A laboratory plate washer primes itself into a small tub that hangs through its deck. Whatever runs over the tub must not drop into the housing below.

- Datum: centre of the deck opening, on the deck's flat underside.
- The opening is 119.4 x 81.4 mm with 6 mm corner radii. The part closes it from below, permanently and watertight.
- The tub reaches 9 mm below the datum and measures about 118.5 x 80.5 mm there. It lifts out by hand and must not touch the part.
- Flat deck for fixing: 155 x 110 mm about the centre. Free depth below: 15 mm.
- Hold at least 15 ml with the tub in place.
- Liquid: salt buffer with detergent; wiped with 70% ethanol. Room temperature, no load but the liquid.
- 500 a year.

The job is a shallow, leak-free tray with almost no load, so I form it from 1.5 mm PVC sheet. That needs one simple tool, and the adhesive joint under the deck needs only a flat rim.

The basin is 123 x 85 mm at the top and 10.5 mm deep, which leaves 1.5 mm under the tub and over 1 mm round it. With the tub in place about 20 ml still fits. The rim measures 142 x 104 mm, 9.5 mm beyond the basin on every side. The 3 mm bend at its inner edge takes 2.8 mm of that, which leaves the adhesive a continuous flat band 6.7 mm wide.

The walls lean 4 degrees so the tray leaves the tool. Upright corners have an 8 mm radius and the floor edge 3 mm inside, so the sheet does not thin sharply there and a cloth reaches into them. It does not reach the wedge between the rim's bend and the deck, which begins 1.8 mm behind the edge of the opening and runs 2.8 mm further in. Fill that wedge with adhesive all round when the tray is glued in, and smooth it off through the opening, or buffer will dry there.

CAD program (FreeCAD, mm):

```python
"""Drip pan."""

import math

import FreeCAD as App
import Part
from FreeCAD import Vector

PAN, PAN_RIM, PAN_DEPTH, PAN_T = (123, 85), (142, 104), 10.5, 1.5  # it shuts the deck under the tub


def rounded_rectangle(x, y, r, z):
    """A wire around the z axis at height z, with its corners rounded to r."""
    cx, cy = x / 2 - r, y / 2 - r
    corners = [(cx, cy, 0), (-cx, cy, 90), (-cx, -cy, 180), (cx, -cy, 270)]
    arcs = [Part.makeCircle(r, Vector(px, py, z), Vector(0, 0, 1), a, a + 90) for px, py, a in corners]
    edges = []
    for i, arc in enumerate(arcs):
        following = arcs[(i + 1) % 4]
        edges += [arc, Part.makeLine(arc.valueAt(arc.LastParameter), following.valueAt(following.FirstParameter))]
    return Part.Wire(edges)


def pan_body(skin, rim, t):
    """The pan's room, or with a skin its outside, under a plate that is t thick."""
    x, y, r = PAN[0] + 2 * skin, PAN[1] + 2 * skin, 8 + skin
    bottom = -skin - PAN_DEPTH
    inset = PAN_DEPTH * math.tan(math.radians(4))
    body = Part.makeLoft([
        rounded_rectangle(x - 2 * inset, y - 2 * inset, r - inset, bottom),
        rounded_rectangle(x, y, r, -skin),
    ], True, True)
    body = body.makeFillet(3 + skin, [e for e in body.Edges if abs(e.CenterOfMass.z - bottom) < 0.01])

    plate = Part.makeBox(rim[0], rim[1], t, Vector(-rim[0] / 2, -rim[1] / 2, -skin))
    body = body.fuse(plate).removeSplitter()
    # the edges where the walls meet the plate
    neck = [e for e in body.Edges
            if abs(e.CenterOfMass.z + skin) < 0.01
            and abs(e.CenterOfMass.x) < x / 2 + 0.01
            and abs(e.CenterOfMass.y) < y / 2 + 0.01]
    return body.makeFillet(3 - skin, neck)


pan = pan_body(PAN_T, PAN_RIM, PAN_T).cut(pan_body(0, PAN_RIM, PAN_T))

result = pan.removeSplitter()
Part.show(result)
```
